- Job: lower body of a camera drone. It houses the electronics and battery and hangs from an inner frame.
- Datum: x across from the centre plane, y aft from the front arm axis, z up from the ground.
- Upper hull: 120 wide, joins at z = 130 from y = −47 to 239. Its 35 mm arm sockets, centred at z = 135, dip into the tub: two along x at y = 0, two swept back 45° from y = 162.
- Frame plate: underside at z = 118, M3 points at x = ±45, y = 52 and 140.
- Belly hatch: opening 91 × 75 at y = 126, z = 45. M3 points ±51 and ±33 from its centre.
- Chin hatch: 108 × 84, flush at z = 79. M3 points at x = ±50, y = ±33.
- Battery: 105 × 35 × 42, 290 g, enters from the tail and needs 4 mm above it to swell.
- Tether post: 12 mm, passes down at y = 182.
- Battery door: 113 × 64 on the tail, centred at z = 87. M3 points ±40 and ±27.5 from its centre.
- Nose panel: 107.4 × 41.4 × 2, centred at z = 106, glued in 3 mm behind the nose face.
- Master switch: M6 bush through the tail at x = 0, z = 124.5.
- Tether socket: M9, square to the sloping step between chin and belly, at x = 48, y = 72, z = 57.
- Tether clip: under the belly, M3 point at x = 51, y = 173, and a 4 mm peg at x = 42.
- Lamp: 5 mm, in the flank at x = 60, y = 136, z = 63.
- Accessories: three M3 points along each flank.
- Thrust and tether loads stay in the frame.
- Cooling air enters at the chin. Rain, 45 °C.
- 100 a year.

The tub carries little load but has many openings and fixing points. A mould for it would be costly at 100 a year, so it is sintered in PA12 with 2.2 mm walls. Its open top lets loose powder pour out.

Four brackets, 9 mm wide, grow from the flanks to z = 118 and deepen toward the wall, where the bending is greatest. Their 4 mm holes take M3 inserts, as do the hatch bosses.

Laps along both flanks rise 5 mm past the joint to locate the upper hull and give glue area. They run from y = 24 to 188, which keeps them clear of the arm sockets.

The rear accessory point on each flank, at y = 209, sits at z = 113, 5 mm lower than the other two. The cut for the arm socket reaches down to z = 117.2. At z = 118 it would break into the point's hole, and only the outer 1.5 mm of the 4 mm insert would have plastic all round. At z = 113 the 8 mm boss ends at z = 117, below the cut, and keeps its 2 mm wall round the hole. The ribs stay level along the flank, because they run on into the upper hull. The upper hull's designer is asked to leave its rear sockets whole, without the 4 mm holes that points at z = 118 would cut in them.

The battery bay is 106 × 46 mm, which leaves 4 mm over the pack. Thirteen slots, 3 mm wide, in the rear belly let out both air and water. More slots in the tail sit under small rain hoods.

The part in CadQuery (millimetres):

```python
"""Tub."""

import math
import cadquery as cq

ARM_Z = 135
REAR_ROOT_Y, SWEEP = 162, 45
FRONT_SOCKET, REAR_SOCKET, SOCKET_D, SOCKET_L = 92, 109, 35, 42
HALF_W, WALL, EDGE = 60, 2.2, 3.5
NOSE_Y, REAR_Y, CHIN_Z, BELLY_Z = -47, 239, 79, 45
TOP_Z = 141
STEP = [(84, BELLY_Z), (50, CHIN_Z)]
OUTLINE = [(NOSE_Y, CHIN_Z), (NOSE_Y, TOP_Z), (REAR_Y, TOP_Z), (REAR_Y, 55), (229, BELLY_Z), *STEP]
CHIN_ROUND = 4
PRINT_PLAY = 0.3
SEAM_Z = 130  # tub and upper hull meet under the brow and along the line on the flanks
LAP_Y, LAP_H, LAP_T = (24, 188), 5, 1.8
FLANK_LINES = [((-9, 171), (68, 128)), ((60, 165), (126, 128)), ((135, 156), (184, 128)), ((104, 101), (194, 52)), ((168, 100), (232, 62))]
FLANK_LINE_W, FLANK_LINE_DEPTH = 4.5, 0.9
GILL_Y, GILL_PITCH, GILL_Z, GILL_OUT, GILL_W = 94, 57.5, 118, 2.5, 3.5  # three accessory points a side, each closed by its screw
GILL_DROPS = (0, 0, 5)  # the rear points sit lower, clear of the cut for the arm sockets; their ribs stay level, to meet those of the upper hull
GILL_RIBS = [((-24, 7), (-24, 18)), ((-13, -1), (-13, 9)), ((-13, 12), (1, 12)), ((-6, 5), (7, 5))]  # about the screw's place before its drop
GILL_GROOVE = ((-56, 10), (-30, 10))
PANEL_W, PANEL_H, PANEL_Z, PANEL_T, PANEL_SINK = 108, 42, 106, 2, 3
LAMP_AT = (136, 63)
PLATE_T = 4
PLATE_GAP = 26
LOWER_Z = ARM_Z - PLATE_GAP / 2 - PLATE_T
SPACERS = [(x, y) for y in (52, 140) for x in (-45, 45)]
ANCHOR_Y = 182
ANCHOR_D = 12
HATCH_Y = 126
HATCH_WAY = (91, 75)
HATCH_SCREWS = [(x, y) for y in (-33, 33) for x in (-51, 51)]
BATTERY_Y = 200
BATTERY_Z = 64
BAY_SIZE = (106, 46)
DOOR_Z = BATTERY_Z + BAY_SIZE[1] / 2
DOOR_SCREWS = [(x, z) for z in (-27.5, 27.5) for x in (-40, 40)]
SWITCH_Z = 124.5
SOCKET_AT = (48, 17)
CLIP_AT = (51, 173)
CLIP_PEG = 9
CHIN_SIZE, CHIN_WAY, CHIN_SCREWS = (108, 84), (91, 79), [(x, y) for y in (-33, 33) for x in (-50, 50)]
VENT_W, VENT_PITCH, VENT_Y = 3, 7, (194, 224)
ARMS = [(0, 0, FRONT_SOCKET), (0, 180, FRONT_SOCKET), (REAR_ROOT_Y, 180 - SWEEP, REAR_SOCKET), (REAR_ROOT_Y, SWEEP, REAR_SOCKET)]  # root, heading, mouth
GILLS = [(GILL_Y + k * GILL_PITCH, GILL_Z) for k in range(3)]


def inset(points, depth):
    """The hull's outline with each edge moved inward by the depth."""
    lines = []
    for a, b in zip(points, points[1:] + points[:1]):
        ny, nz = (a[1] - b[1]) / math.dist(a, b), (b[0] - a[0]) / math.dist(a, b)
        lines.append((ny, nz, ny * a[0] + nz * a[1] - depth))
    return [((p[2] * q[1] - q[2] * p[1]) / (p[0] * q[1] - q[0] * p[1]), (p[0] * q[2] - q[0] * p[2]) / (p[0] * q[1] - q[0] * p[1])) for p, q in zip(lines[-1:] + lines, lines)]


def strokes(lines, width, plane, depth):
    """Round-ended strokes from point to point."""
    for a, b in lines:
        angle = math.degrees(math.atan2(b[1] - a[1], b[0] - a[0]))
        middle = ((a[0] + b[0]) / 2, (a[1] + b[1]) / 2)
        plane = plane.pushPoints([middle]).slot2D(math.dist(a, b) + width, width, angle).extrude(depth)
    return plane


def hull_room():
    inside = HALF_W - WALL
    sections = [
        cq.Wire.makePolygon([cq.Vector(x, y, z) for y, z in inset(OUTLINE, WALL + more)], close=True)
        for x, more in ((-inside, WALL), (WALL - inside, 0), (inside - WALL, 0), (inside, WALL))
    ]
    room = cq.Workplane(obj=cq.Solid.makeLoft(sections, True))
    # the nose frame stays solid
    frame = cq.Workplane("XY", origin=(0, NOSE_Y, SEAM_Z + 3 - PANEL_Z)).box(2 * HALF_W, PANEL_SINK + PANEL_T + 2, PANEL_Z, centered=(True, False, False))
    return room.cut(frame)


def gill_lines(bars):
    """Bars along a flank, repeated about each accessory point."""
    return [[(at[0] + y, at[1] + z) for y, z in bar] for at in GILLS for bar in bars]


def rounded_plate(size, y, z, height):
    return cq.Workplane("XY", origin=(0, y, z)).rect(*size).extrude(height).edges("|Z").fillet(4)


tub = (
    cq.Workplane("YZ", origin=(-HALF_W, 0, 0))
    .polyline(OUTLINE)
    .close()
    .extrude(2 * HALF_W)
    .edges(cq.selectors.NearestToPointSelector((0, NOSE_Y, CHIN_Z)))
    .fillet(CHIN_ROUND)
    .faces("|X")
    .edges()
    .chamfer(EDGE)
)

# panel lines and ribs on the flanks
for side in (-1, 1):
    flank = cq.Workplane("YZ", origin=(side * HALF_W, 0, 0))
    tub = tub.cut(strokes(FLANK_LINES + gill_lines([GILL_GROOVE]), FLANK_LINE_W, flank, -side * FLANK_LINE_DEPTH))
    groove_floor = cq.Workplane("YZ", origin=(side * (HALF_W - FLANK_LINE_DEPTH), 0, 0))
    tub = tub.union(strokes(gill_lines(GILL_RIBS), GILL_W, groove_floor, side * (FLANK_LINE_DEPTH + GILL_OUT)))

tub = tub.cut(hull_room())

# nose frame
nose = cq.Workplane("XZ", origin=(0, NOSE_Y, PANEL_Z))
tub = tub.cut(nose.rect(PANEL_W, PANEL_H).extrude(-(PANEL_SINK + PANEL_T)))
tub = tub.cut(nose.rect(PANEL_W - 12, PANEL_H - 12).extrude(-10))

# bosses of the accessory points, and the lamp's hole
for side in (-1, 1):
    points = cq.Workplane("YZ", origin=(side * (HALF_W + GILL_OUT), 0, 0)).pushPoints([(y, z - drop) for (y, z), drop in zip(GILLS, GILL_DROPS)])
    tub = tub.union(points.circle(4).extrude(-side * 7.5)).cut(points.circle(2).extrude(-side * 6.5))
tub = tub.cut(cq.Workplane("YZ", origin=(HALF_W, *LAMP_AT)).circle(2.6).extrude(3, both=True))

# brackets for the lower plate
for x, y in SPACERS:
    wall = math.copysign(HALF_W - WALL + 0.5, x)
    toe = x - math.copysign(4.5, x)
    bracket = (
        cq.Workplane("XZ", origin=(0, y + 4.5, 0))
        .polyline([(wall, LOWER_Z), (toe, LOWER_Z), (toe, LOWER_Z - 8), (wall, LOWER_Z - 20)])
        .close()
        .extrude(9)
    )
    tub = tub.union(bracket)
tub = tub.cut(cq.Workplane("XY", origin=(0, 0, LOWER_Z)).pushPoints(SPACERS).circle(2).extrude(-6.5))

# way in for the power board, and the bosses of its hatch and of the tether clip
tub = tub.cut(rounded_plate(HATCH_WAY, HATCH_Y, BELLY_Z, WALL))
belly = cq.Workplane("XY", origin=(0, 0, BELLY_Z))
screws = belly.pushPoints([(x, HATCH_Y + y) for x, y in HATCH_SCREWS] + [CLIP_AT])
tub = tub.union(screws.circle(4.5).extrude(7)).cut(screws.circle(2).extrude(7))
tub = tub.cut(belly.pushPoints([(CLIP_AT[0] - CLIP_PEG, CLIP_AT[1])]).circle(2 + PRINT_PLAY / 2).extrude(WALL))

# rebate and bosses of the chin hatch, which lies flush
tub = tub.union(
    cq.Workplane("XY", origin=(0, NOSE_Y + 4, CHIN_Z + WALL))
    .box(2 * (HALF_W - WALL) + 0.6, CHIN_SIZE[1] / 2 - NOSE_Y, WALL, centered=(True, False, False))
)
for size, depth in ((CHIN_SIZE, WALL), (CHIN_WAY, 2 * WALL)):
    tub = tub.cut(rounded_plate(size, 0, CHIN_Z, depth))
screws = cq.Workplane("XY", origin=(0, 0, CHIN_Z + WALL)).pushPoints(CHIN_SCREWS)
tub = tub.union(screws.circle(4.2).extrude(7)).cut(screws.circle(2).extrude(7))

# battery bay and the bosses of its door
bay = cq.Workplane("XY", origin=(0, BATTERY_Y - 2, BATTERY_Z - 2))
tub = tub.union(bay.box(BAY_SIZE[0] + 3.2, REAR_Y - BATTERY_Y, BAY_SIZE[1] + 3.6, centered=(True, False, False)))
tub = tub.union(bay.box(2 * (HALF_W - WALL) + 0.6, REAR_Y - BATTERY_Y, 2, centered=(True, False, False)))
tub = tub.cut(cq.Workplane("XY", origin=(0, BATTERY_Y, BATTERY_Z)).box(BAY_SIZE[0], 50, BAY_SIZE[1], centered=(True, False, False)))
tub = tub.cut(cq.Workplane("XY", origin=(0, BATTERY_Y - 5, BATTERY_Z + 6)).box(84, 31, BAY_SIZE[1] - 3, centered=(True, False, False)))
screws = cq.Workplane("XZ", origin=(0, REAR_Y, DOOR_Z)).pushPoints(DOOR_SCREWS)
tub = tub.union(screws.circle(4).extrude(8)).cut(screws.circle(2).extrude(6.5))

# the fan's air leaves under rain hoods in the tail and through the belly, which these slots also drain
rear = cq.Workplane("XZ", origin=(0, REAR_Y, SWITCH_Z))
tub = tub.cut(strokes([((s * 13, 0), (s * 40, 0)) for s in (-1, 1)], VENT_W, rear, WALL + 1))
for x in (-43, 10):
    hood = (
        cq.Workplane("YZ", origin=(x, REAR_Y, SWITCH_Z))
        .polyline([(0, 2), (4, 0), (4, 1.4), (0, 4.5)])
        .close()
        .extrude(33)
    )
    tub = tub.union(hood)
tub = tub.cut(
    cq.Workplane("XY", origin=(0, sum(VENT_Y) / 2, BELLY_Z))
    .rarray(VENT_PITCH, 1, 13, 1)
    .slot2D(VENT_Y[1] - VENT_Y[0] + VENT_W, VENT_W, 90)
    .extrude(WALL)
)

# holes for switch, tether socket and anchor
tub = tub.cut(cq.Workplane("XZ", origin=(0, REAR_Y, SWITCH_Z)).circle(3.15).extrude(3, both=True))
step_face = cq.Plane(origin=(0, *STEP[0]), xDir=(1, 0, 0), normal=(0, STEP[0][1] - STEP[1][1], STEP[1][0] - STEP[0][0]))
tub = tub.cut(cq.Workplane(step_face).pushPoints([SOCKET_AT]).circle(4.65).extrude(3, both=True))
tub = tub.cut(cq.Workplane("XY", origin=(0, ANCHOR_Y, BELLY_Z)).circle(ANCHOR_D / 2 + 0.3).extrude(3, both=True))

# open at the seam, with room for the arm sockets
tub = tub.cut(cq.Workplane("XY", origin=(0, NOSE_Y - 10, SEAM_Z)).box(2 * HALF_W + 20, REAR_Y - NOSE_Y + 20, 50, centered=(True, False, False)))
for root_y, heading, mouth in ARMS:
    socket = (
        cq.Workplane("YZ", origin=(mouth - SOCKET_L - 1, 0, 0))
        .circle(SOCKET_D / 2 + PRINT_PLAY)
        .extrude(SOCKET_L + 2)
        .rotate((0, 0, 0), (0, 0, 1), heading)
        .translate((0, root_y, ARM_Z))
    )
    tub = tub.cut(socket)

# laps that locate the upper hull
inside = HALF_W - WALL
face, back = inside - PRINT_PLAY / 2, inside - LAP_T
lap = [(inside + 0.5, SEAM_Z - LAP_H - LAP_T), (inside + 0.5, SEAM_Z - 1), (face, SEAM_Z - 1), (face, SEAM_Z + LAP_H - 1), (face - 0.6, SEAM_Z + LAP_H), (back, SEAM_Z + LAP_H), (back, SEAM_Z - LAP_H)]
for side in (-1, 1):
    tub = tub.union(
        cq.Workplane("XZ", origin=(0, LAP_Y[1], 0))
        .polyline([(side * x, z) for x, z in lap])
        .close()
        .extrude(LAP_Y[1] - LAP_Y[0])
    )

result = tub
```
